This is the grounded outer body of a high-voltage vacuum feedthrough. Positions are in mm from its vacuum end.

- Chamber: arc-welded at 0 into a stainless bore for Ø15.75 ±0.05.
- Sealing insert, entering from the vacuum end: a cup Ø11.25 with a 0.5 wall, rim at 2.5 and back face at 9, then a band Ø8.95 to 11.5. It needs a vacuum-tight joint at the rim and an axial stop. It grows 5 ppm/K.
- Its insulating tube, Ø7.5, ends at 68.35.
- Cable plug: mouth at 69.85; nose Ø13.4 from 52; bore Ø11.6, free for 50 from the mouth; two opposite lugs Ø2.35 at 62.65, 15.75 over the tips. A slit, flared contact enters the bore.
- Loads: 450 N cable pull shared by the lugs; 30 N from the insert toward the vacuum.
- Bake at 450 °C; 10⁻¹⁰ mbar inside.
- 1,000 a year.

Two welds and a bake decide the vacuum end. I choose 304L, which welds to the stainless chamber, turned from bar.

The outer lip is 0.725 mm thick and 4.8 mm long, so the user's weld needs little heat. The insert's rim meets an inner lip with a 0.5 mm wall. In a bake the steel outgrows the insert by 12 ppm/K x 430 K x 11.25 mm = 0.06 mm, so a milled groove, 1 mm wide and 2.3 mm deep, lets this lip flex.

The seat is Ø11.3 and ends on a stop with a Ø10 bore, which clears the insert's band by 0.5 mm a side. The Ø11.6 jack bore is 59 mm deep, with a 25° lead-in for the flared contact.

The lugs are milled from a turned collar and stand on flats 13 mm apart. At 225 N each, acting 0.79 mm above the flat, they bend at 140 MPa. The wall below is 0.7 mm, so the pull needs a test.

The model, in FreeCAD:

```python
"""Shell."""

import FreeCAD as App
import Part
from FreeCAD import Vector
import math

EDGE = 0.1
BODY_D, BODY_L, SHELL_L = 15.75, 52, 69.85
BODY_CHAMFER, SHOULDER_R = 0.2, 0.3
LIP_BORE, LIP_L = 14.3, 4.8  # thin lip for the weld into the wall
INNER_LIP_D, INNER_LIP_AT = 12.3, 2.5  # thin lip for the weld to the sleeve, freed by a relief groove
SEAT_D, SEAT_DEPTH, STOP_BORE = 11.3, 9, 10  # takes the seal sleeve, flush with the inner lip
NOSE_D, NOSE_R = 13.4, 0.5
JACK_BORE, JACK_DEPTH = 11.6, 59  # takes the plug's outer contact and insulation
LEAD_IN, LEAD_ANGLE = 0.35, 25  # closes the flared outer contact
LUG_D, LUG_SETBACK = 2.35, 7.2
LUG_FLAT_D, OVER_FLATS = 5.85, 13
TRACK_D, TRACK_W = 13.3, 3.3  # milled band between the lugs
LUG_Z = SHELL_L - LUG_SETBACK


def rim(part, d, z):
    """The circular edge of diameter d at height z."""
    circles = [e for e in part.Edges if isinstance(e.Curve, Part.Circle)]
    return [e for e in circles
            if abs(2 * e.Curve.Radius - d) + (e.Curve.Center - Vector(0, 0, z)).Length < 1e-4]


def ring(outer_d, inner_d, height, z):
    """A ring standing on height z."""
    base = Vector(0, 0, z)
    return Part.makeCylinder(outer_d / 2, height, base).cut(Part.makeCylinder(inner_d / 2, height, base))


shell = Part.makeCylinder(BODY_D / 2, BODY_L)
shell = shell.fuse(Part.makeCylinder(NOSE_D / 2, SHELL_L)).removeSplitter()
shell = shell.cut(ring(BODY_D, TRACK_D, TRACK_W, LUG_Z - TRACK_W / 2))

envelope = Part.makeCylinder(BODY_D / 2, SHELL_L)
for side in (1, -1):
    flat = Vector(0, side * OVER_FLATS / 2, LUG_Z)
    out = Vector(0, side, 0)
    shell = shell.cut(Part.makeCylinder(LUG_FLAT_D / 2, LUG_D, flat, out))
    lug = Part.makeCylinder(LUG_D / 2, LUG_D, flat, out)
    shell = shell.fuse(lug.common(envelope))  # the lugs pass through the weld hole
shell = shell.removeSplitter()

for d, depth in (STOP_BORE, SHELL_L), (SEAT_D, SEAT_DEPTH), (LIP_BORE, INNER_LIP_AT):
    shell = shell.cut(Part.makeCylinder(d / 2, depth))
shell = shell.cut(ring(LIP_BORE, INNER_LIP_D, LIP_L, 0))

shell = shell.cut(Part.makeCylinder(JACK_BORE / 2, JACK_DEPTH, Vector(0, 0, SHELL_L - JACK_DEPTH)))
lead_l = LEAD_IN / math.tan(math.radians(LEAD_ANGLE))
shell = shell.cut(Part.makeCone(JACK_BORE / 2, JACK_BORE / 2 + LEAD_IN, lead_l, Vector(0, 0, SHELL_L - lead_l)))
shell = shell.removeSplitter()

shell = shell.makeFillet(NOSE_R, rim(shell, NOSE_D, SHELL_L))
shell = shell.makeFillet(SHOULDER_R, rim(shell, NOSE_D, BODY_L))
shell = shell.makeChamfer(BODY_CHAMFER, rim(shell, BODY_D, BODY_L))
shell = shell.makeChamfer(EDGE, rim(shell, BODY_D, 0) + rim(shell, LIP_BORE, 0))

result = shell
Part.show(result)
```
